We need the end plate of a removable magnet unit that slides over a gauge tube. It leads flux from the magnet inward to the tube. Heights run from the magnet's face toward the flange.

- Magnet: ferrite ring 60 x 32 x 10, bore ±2%, remanence 0.38 T, to be centred and bonded.
- Jacket: 0.5 mm tube, Ø62.5 inside, rolled over this plate's edge with a 2 mm inside radius, down to a Ø55 opening.
- Tube: Ø28.9, entering from the flange side when the unit is fitted. At height 4 its 30° cone (from the axis) has widened to Ø30; this is the stop.
- Locking plate: 14 wide, 1 thick, sliding radially along Y with its inner face at 5.2. An M4 x 6 screw with a 0.5 washer clamps it, 22 from the axis.

Keep within 12 mm of the magnet's face. Indoor air, 150 °C bake.

Flux decides material and thickness. At full remanence the magnet's 2,023 mm² face sends 2,023 x 0.38 / (π x 32 x 6) = 1.3 T through a 6 mm plate, below the saturation of mild steel. The plate is turned, then milled and tapped, and nickel plated against rust.

A Ø31.2 spigot, 3 high, centres the magnet and still enters a bore 2% small, 31.36. The bore is Ø29.2, 0.15 clear of the tube a side, with a lead-in at the spigot's end. On the flange side it opens as a 30° funnel that seats on the tube's cone.

The rim is 1.3 thick and rounded to 2 mm, as the form over which the jacket is rolled. Beyond it the plate steps in to Ø54, inside the jacket's opening.

A channel 14.3 wide and 0.8 deep guides the locking plate, which stands 0.2 proud. The screw clamps it through a Ø9 washer, which bears on the locking plate alone. The M4 thread goes through.

The part in OpenSCAD (millimetres):

```openscad
// Lower pole plate, with a funnel that seats on the tube's cone, and the lock's channel and thread.

$fn = 180;
eps = 0.01;

LEAD_ANGLE = 30;  // of lead-ins, from the axis
LEAD = tan(LEAD_ANGLE);
M4 = 4;
NECK_D = 30;
SHOULDER_Z = 20;  // foot of the cone that stops and centres the magnet unit; like PLATE_Z and MAGNET_Z, a height over the flange's sealing face
PLATE_D = 54;
PLATE_T = 6;
PLATE_Z = 18;
PLATE_CHAMFER = 0.5;
PLATE_BORE = 29.2;
PLATE_LEAD = 1;
RIM_T = 1.3;
SPIGOT_D = 31.2;  // centres a magnet, whose fired bore may be 2% small
SPIGOT_H = 3;
JACKET_D = 63.5;
JACKET_T = 0.5;
JACKET_R = 2.5;
LOCK_Y = 22;
LOCK_W = 14;
CHANNEL_W = LOCK_W + 0.3;
CHANNEL_H = 0.8;
MAGNET_Z = PLATE_Z + PLATE_T;

throat = MAGNET_Z - SHOULDER_Z - (NECK_D - PLATE_BORE) / 2 / LEAD;

// Its magnet face is at z = 0. The rim is the form over which the jacket is rolled.
module pole_plate() {
    bend = JACKET_R - JACKET_T;
    crown = JACKET_D / 2 - JACKET_R;
    edge = crown + sqrt(pow(bend, 2) - pow(bend - RIM_T, 2));
    edge_angle = asin((bend - RIM_T) / bend);
    steps = 24;

    rotate_extrude()
        polygon(concat(
            [
                // funnel
                [PLATE_BORE / 2, throat],
                [PLATE_BORE / 2 + (PLATE_T - throat) * LEAD, PLATE_T],
                // plate
                [PLATE_D / 2 - PLATE_CHAMFER, PLATE_T],
                [PLATE_D / 2, PLATE_T - PLATE_CHAMFER],
                [PLATE_D / 2, RIM_T]
            ],
            // rim
            [for (i = [0 : steps - 1])
                let (a = 90 + (edge_angle - 90) * i / steps)
                [crown + bend * cos(a), RIM_T - bend + bend * sin(a)]],
            [
                [edge, 0],
                // spigot and its lead-in
                [SPIGOT_D / 2, 0],
                [SPIGOT_D / 2, -SPIGOT_H],
                [PLATE_BORE / 2 + PLATE_LEAD * LEAD, -SPIGOT_H],
                [PLATE_BORE / 2, PLATE_LEAD - SPIGOT_H]
            ]
        ));
}

difference() {
    pole_plate();

    // the lock's channel and thread
    translate([0, LOCK_Y, PLATE_T])
        cube([CHANNEL_W, PLATE_D / 2, 2 * CHANNEL_H], center = true);
    translate([0, LOCK_Y, -eps])
        cylinder(d = M4, h = PLATE_T + 2 * eps);
}
```
